The fixed foot of a six-axis welding arm bolts to four M16 threads on a 300 mm square and holds the reducer on which the arm turns; heights here are from the mounting face, radii from the turning axis. The reducer's 156 mm carrier sits at height 44 with eight M10 screws on a 125 mm circle, a 50 mm cable tube enters from below, and the turret's hub, 283 mm across, hangs round the reducer, with overhangs at height 146 out to radius 156 and at 152 out to 181, both to be cleared by 2 mm. Nine leads and hoses enter by a 234 × 122 mm panel 268 mm behind the axis and need a loose turn below the reducer; by the panel go also the encoders' 100 × 46 mm backup board on four M3 screws, their battery under a 78 × 204 mm lid, and two earth screws, M6 inside and M10 outside; a stop block 34 mm wide, opposite the panel at mid-range and at radius 159 to 177, reaching down to height 142 and with its screw heads to 134, must be caught after 170° each way with up to 45 kN; the joint brings 1,450 N·m of tilt and 684 N·m of twist, and 3,000 are needed yearly.

Nothing here is lifted by a motor, so cast iron's weight does no harm. Sand casting makes barrel, connector box and feet in one piece.

A deck, 14 mm thick at the carrier's seat, crosses the barrel. The reducer sits above it, and the room below stays open underneath, so that the leads can be laid in their turn before the base is bolted down. One core forms both this room and the connector box and is carried in their openings below, behind and on top. The barrel's wall tapers from about 14 mm at the deck to 7 mm at the top.

The four feet stand out on the diagonals, past the barrel, where a key reaches the screws from above. The top is machined at heights 144 and 150, which gives the 2 mm under each overhang. The stop lug is tied to barrel, box roof and lid pad, and its sides splay to meet the block nearly flat. A drilled way through the deck drains the reducer's grease to a plug outside.

CAD program (CadQuery, mm):

```python
"""Base."""

import math
import cadquery as cq

STOCK = 2  # left on cast faces for machining
DRAFT = 1.5
LEAD_IN = 0.5  # chamfer at the mouth of a seat
PITCH = {3: 0.5, 4: 0.7, 5: 0.8, 6: 1, 8: 1.25, 10: 1.5, 12: 1.75, 14: 2, 16: 2}
DRILL_POINT = 0.18  # of its diameter, at 140 degrees
CENTRE = [(0, 0)]


def point(axis, level, u, v):
    """A point at a level along an axis; u and v are the other two coordinates, in the order x, y, z."""
    return {"X": (level, u, v), "Y": (u, level, v), "Z": (u, v, level)}[axis[-1]]


def seat(way, level, at=(0, 0)):
    """The place on a face that looks along way: z stands out of the face."""
    out = -1 if way[0] == "-" else 1
    return cq.Location(cq.Plane(point(way, level, *at), point(way, 0, 1, 0), point(way, out, 0, 0)))


def circle_of(pcd, count, start=0):
    turns = [math.radians(start + k * 360 / count) for k in range(count)]
    return [(pcd / 2 * math.cos(t), pcd / 2 * math.sin(t)) for t in turns]


def grid(us, vs):
    return [(u, v) for u in us for v in vs]


def box(u0, u1, v0, v1, r=0):
    return [(u0, v0, r), (u1, v0, r), (u1, v1, r), (u0, v1, r)]


def mirrored(half):
    """An outline from its half below the u axis."""
    return half + [(p[0], -p[1], *p[2:]) for p in half[::-1] if p[1]]


def corners(points):
    """Each corner with the directions into and out of it, and its radius."""
    flat = [cq.Vector(p[0], p[1], 0) for p in points]
    for k, p in enumerate(points):
        into = (flat[k] - flat[k - 1]).normalized()
        out = (flat[(k + 1) % len(flat)] - flat[k]).normalized()
        yield flat[k], into, out, p[2] if len(p) > 2 else 0


def outline(points, plane="XY", origin=(0, 0, 0)):
    """The closed wire through corners (u, v, radius)."""
    wire = cq.Workplane(plane, origin=origin)
    last = None
    for p, a, b, r in corners(points):
        half = a.getAngle(b) / 2
        back = r * math.tan(half)
        start, end = p - a * back, p + b * back
        if last is None:
            wire = wire.moveTo(start.x, start.y)
        elif (start - last).Length > 1e-6:
            wire = wire.lineTo(start.x, start.y)
        if r:
            crown = p + (b - a).normalized() * (r * (1 / math.cos(half) - 1))
            wire = wire.threePointArc(crown, end)
        last = end
    return wire.close()


def inset(points, by):
    """The outline moved inward, with its radii kept concentric."""
    result = []
    for p, a, b, r in corners(points):
        q = p + cq.Vector(-a.y - b.y, a.x + b.x, 0) * (by / (1 + a.dot(b)))
        result.append((q.x, q.y, r - by))
    return result


def turned(profile):
    """A round body about z, from corners (radius, level along the axis, corner radius)."""
    return outline(profile, "XZ").revolve(360, (0, 0, 0), (0, 1, 0))


def boss(points, root, tip, draft=DRAFT):
    """A cast or moulded block that narrows from root to tip."""
    end = inset(points, abs(tip - root) * math.tan(math.radians(draft)))
    wires = [outline(points, origin=(0, 0, root)).val(), outline(end, origin=(0, 0, tip)).val()]
    return cq.Workplane(obj=cq.Solid.makeLoft(wires, True))


def blend(body, feature, radius):
    """Adds a feature and rounds the corners that it makes with the rest."""
    old = cq.Compound.makeCompound(body.edges().vals() + feature.edges().vals())

    def is_new(edge):
        middle = edge.positionAt(0.5)
        return middle.z > 0 and cq.Vertex.makeVertex(*middle.toTuple()).distance(old) > 0.01

    return body.union(feature).edges().filter(is_new).fillet(radius)


def holes(profile, way, top, at):
    """Round cutters that enter a face, from corners (radius, level above the face)."""
    tool = turned([(0, 0), *profile]).val()
    return cq.Workplane().newObject([tool.moved(seat(way, top, p)) for p in at])


def bore(way, top, floor, d, at=CENTRE, fit=False):  # fit: H7, with a lead-in
    r, depth = d / 2, abs(top - floor)
    mouth = [(r + LEAD_IN, 0), (r, -LEAD_IN)] if fit else [(r, 0)]
    return holes([*mouth, (r, -depth), (0, -depth)], way, top, at)


def drill(way, top, floor, d, at):
    r, depth = d / 2, abs(top - floor)
    return holes([(r, 0), (r, -depth), (0, -depth - DRILL_POINT * d)], way, top, at)


def tap(way, top, floor, d, at, pitch=None):
    r, depth = d / 2, abs(top - floor)
    pitch = pitch or PITCH[d]
    core, end = d - pitch, -depth - 2 * pitch
    profile = [(r, 0), (r, -depth), (core / 2, -depth), (core / 2, end), (0, end - DRILL_POINT * core)]
    return holes(profile, way, top, at)


ZERO_KEY = 4  # width of the loose key that lies in slots of base and turret when the arm is at its zero

O_RING_CORD = 2
O_RING_RECESS = 1.5
TUBE_RING = 50
J1_CARRIER_RING = 85


def ring_recess(way, level, d):
    """It lies inside the screw circle, so that no screw hole passes the O-ring by."""
    return bore(way, level, level - O_RING_RECESS, d + 2 * O_RING_CORD + 1)


J1_CARRIER = 156
J1_CARRIER_SCREWS = circle_of(125, 8, 22.5)
TUBE_D = 50
BASE_BOLTS = grid((-150, 150), (-150, 150))
BARREL_R, BARREL_H, BARREL_BORE_R = 158, 149, 146
RIM_R, RIM_LOW = 181, 152
COLLAR_R, COLLAR_Z = 156, 146  # where the turret overhangs the barrel, under its rim
RUN_GAP = 2  # between base and turret, whose faces are machined there
DECK_LOW, DECK_TOP = 30, 44  # carries J1 over the cable room
FOOT_T, WASHER_SEAT, GUSSET_H = 22, 21, 62
FOOT = mirrored([(120, -54, 3), (209, -41, 14), (239, -15, 16)])  # along its diagonal
FOOT_HOLLOW = mirrored([(135, -44, 12), (255, -30, 8)])
GUSSET_SLOPE = [(140, GUSSET_H + 2), (203, FOOT_T + STOCK), (260, FOOT_T + STOCK), (260, GUSSET_H + 2)]
BOX_END, BOX_HALF, BOX_H, LID_Z = 268, 121, 130, 152
LID_PAD, LID_OPENING = box(184, 266, -104, 104, 6), box(197, 253, -90, 90, 10)
LID_SCREWS = grid((192, 258), (-96, 96))
INDEX_LUG, J1_ZERO_TURN = box(161, 190, -103, -88, 3), -28.5
J1_STOP_LUG = mirrored([(150, -8, 3), (190, -14, 3)])  # tied to barrel, roof and lid pad, and splayed to meet the stop flat
PANEL_WINDOW = box(-104, 104, 16, 114, 10)
PANEL_SCREWS = grid((-110, 110), (14, 66, 116))
EARTH_BOLT, EARTH_BOSS = [(208, 32)], box(196, 220, -4, 44, 11)  # for the installer's earth lead
BASE_EARTH = [(-62, 42)]  # the post for the harness's earth lead
CABLE_WAY = box(-45, 45, 8, DECK_LOW - 3, 5)
TUBE_SCREWS = circle_of(66, 4, 45)
BOARD_X = 163
BOARD_AT = (0, 78)
BOARD_HOLES = grid((-45, 45), (-18, 18))
BOARD_POSTS = [(u + BOARD_AT[0], v + BOARD_AT[1]) for u, v in BOARD_HOLES]
GREASE_WAY_AT = (0, (DECK_LOW + DECK_TOP) / 2)
GREASE_WAY_Y = 33

ZERO_SLOT = box(179 - ZERO_KEY / 2, 204 + ZERO_KEY / 2, -ZERO_KEY / 2, ZERO_KEY / 2, ZERO_KEY / 2)

BASE_CUTS = [
    # drain holes
    drill("+Z", DECK_TOP + 3, DECK_LOW - 3, 6.5, grid((-85, 85), (-85, 85))),
    # drain plug and grease way
    tap("+Y", BARREL_R, BARREL_R - 12, 10, [GREASE_WAY_AT], 1),
    drill("+Y", BARREL_R - 12, 82, 8, [GREASE_WAY_AT]),
    drill("+Y", 82, GREASE_WAY_Y, 5, [GREASE_WAY_AT]),
    # mounting face
    outline(box(-215, 305, -215, 215, 45)).extrude(-STOCK),
    # screw seat under the deck
    bore("-Z", DECK_LOW - STOCK, DECK_LOW, 150),
    ring_recess("-Z", DECK_LOW, TUBE_RING),
    # cable tube seat
    bore("-Z", DECK_LOW + O_RING_RECESS, DECK_TOP + 4, TUBE_D, fit=True),
    # carrier screws
    drill("-Z", DECK_LOW, DECK_TOP + 4, 11, J1_CARRIER_SCREWS),
    # cable tube screws
    tap("-Z", DECK_LOW, DECK_LOW + 7.5, 5, TUBE_SCREWS),
    # carrier seat
    bore("+Z", DECK_TOP + 3, DECK_TOP, J1_CARRIER, fit=True),
    ring_recess("+Z", DECK_TOP, J1_CARRIER_RING),
    # into the grease way
    drill("+Z", DECK_TOP - O_RING_RECESS, GREASE_WAY_AT[1] - 1, 6, [(0, GREASE_WAY_Y)]),
    # lid seat
    outline(inset(LID_PAD, -20), origin=(0, 0, LID_Z)).extrude(STOCK),
    # stop lug's top
    bore("+Z", LID_Z + STOCK, RIM_LOW - RUN_GAP, 2 * RIM_R + 9),
    # barrel's top
    bore("+Z", RIM_LOW - RUN_GAP, COLLAR_Z - RUN_GAP, 2 * COLLAR_R + 6),
    # lid screws
    tap("+Z", LID_Z, LID_Z - 10, 4, LID_SCREWS),
    # zero slot
    outline(ZERO_SLOT, origin=(0, 0, BARREL_H - 1))
    .extrude(-3, clean=False)
    .rotate((0, 0, 0), (0, 0, 1), J1_ZERO_TURN),
    # gauge holes, for the pegs of the block that carries the zero key
    drill("+Z", BARREL_H - 1, BARREL_H - 4, 4, [(166, -98), (180, -91)]),
    # washer seats and bolt holes
    bore("+Z", FOOT_T + STOCK + 1, WASHER_SEAT, 34, BASE_BOLTS),
    bore("+Z", WASHER_SEAT, -0.5, 18, BASE_BOLTS),
    # panel seat and screws
    outline(box(-140, 140, -15, 145, 25), "YZ", (BOX_END, 0, 0)).extrude(STOCK),
    tap("+X", BOX_END, BOX_END - 9, 4, PANEL_SCREWS),
    # board and earth seats, and their screws
    bore("+X", BOARD_X + STOCK, BOARD_X, 16, BOARD_POSTS + BASE_EARTH),
    tap("+X", BOARD_X, BOARD_X - 11, 6, BASE_EARTH),
    tap("+X", BOARD_X, BOARD_X - 8, 3, BOARD_POSTS),
    # earth bolt and its seat
    bore("-Y", -BOX_HALF - 1, 2 - BOX_HALF, 22, EARTH_BOLT),
    tap("-Y", 2 - BOX_HALF, 16 - BOX_HALF, 10, EARTH_BOLT),
]


def base_skin():
    foot = (
        boss(FOOT, -STOCK, GUSSET_H)
        .cut(outline(GUSSET_SLOPE, "XZ").extrude(60, both=True))
        .cut(boss(FOOT_HOLLOW, GUSSET_H + 2, FOOT_T + STOCK, draft=8))
    )
    rear_feet = foot.rotate((0, 0, 0), (0, 0, 1), 135).add(foot.rotate((0, 0, 0), (0, 0, 1), 225))
    front_feet = rear_feet.rotate((0, 0, 0), (0, 0, 1), 180)
    connector_box = outline(
        [(-BOX_HALF, -STOCK), (BOX_HALF, -STOCK), (BOX_HALF - 3.5, BOX_H, 10), (3.5 - BOX_HALF, BOX_H, 10)], "YZ"
    ).extrude(BOX_END + STOCK)

    skin = turned([(0, -STOCK), (BARREL_R, -STOCK), (BARREL_R - 4, BARREL_H, 2), (0, BARREL_H)])
    skin = blend(skin, connector_box, 12)
    skin = blend(skin, rear_feet, 4)
    skin = skin.union(front_feet)
    skin = blend(skin, boss(LID_PAD, BOX_H - 4, LID_Z + STOCK), 2)
    return skin.union(boss(INDEX_LUG, BOX_H - 4, BARREL_H - 1)).union(
        boss(J1_STOP_LUG, BOX_H - 4, RIM_LOW - RUN_GAP + STOCK)
    )


def base_well():
    """The reducer's room, which the pattern leaves in the sand."""
    top = COLLAR_Z - RUN_GAP + STOCK
    return turned(
        [
            (0, DECK_TOP + 3),
            (BARREL_BORE_R - 3, DECK_TOP + 3, 8),
            (BARREL_BORE_R + 1, top),
            (COLLAR_R + 1, top),
            (COLLAR_R + 2, BARREL_H + 8),
            (0, BARREL_H + 8),
        ]
    )


def base_room():
    """The connector box, and the cable room under the deck."""
    posts = (
        cq.Workplane("YZ", origin=(130, 0, 0))
        .pushPoints(BOARD_POSTS + BASE_EARTH)
        .circle(13 / 2)
        .extrude(BOARD_X + STOCK - 130)
    )
    cable_room = turned(
        [(0, -6), (BARREL_BORE_R - 2, -6), (BARREL_BORE_R - 4, DECK_LOW - STOCK, 8), (0, DECK_LOW - STOCK)]
    )
    return (
        outline(box(10 - BOX_HALF, BOX_HALF - 10, 8, BOX_H - 9, 14), "YZ", (110, 0, 0))
        .extrude(BOX_END - 10 - 110)
        .faces(">X")
        .edges()
        .fillet(4)
        .cut(cq.Workplane("XY").circle(BARREL_R - 3).extrude(BOX_H))
        .cut(posts)
        .cut(outline(EARTH_BOSS, "XZ", (0, -BOX_HALF, 0)).extrude(-24))
        .union(outline(CABLE_WAY, "YZ", (120, 0, 0)).extrude(45))
        .union(cable_room)
        .union(outline(PANEL_WINDOW, "YZ", (BOX_END - 15, 0, 0)).extrude(30))
        .union(outline(LID_OPENING, origin=(0, 0, BOX_H - 15)).extrude(45))
    )


tools = cq.Workplane().newObject([tool for cut in BASE_CUTS for tool in cut.vals()])
base = base_skin().cut(base_well()).cut(base_room()).cut(tools, clean=False)

result = base
```
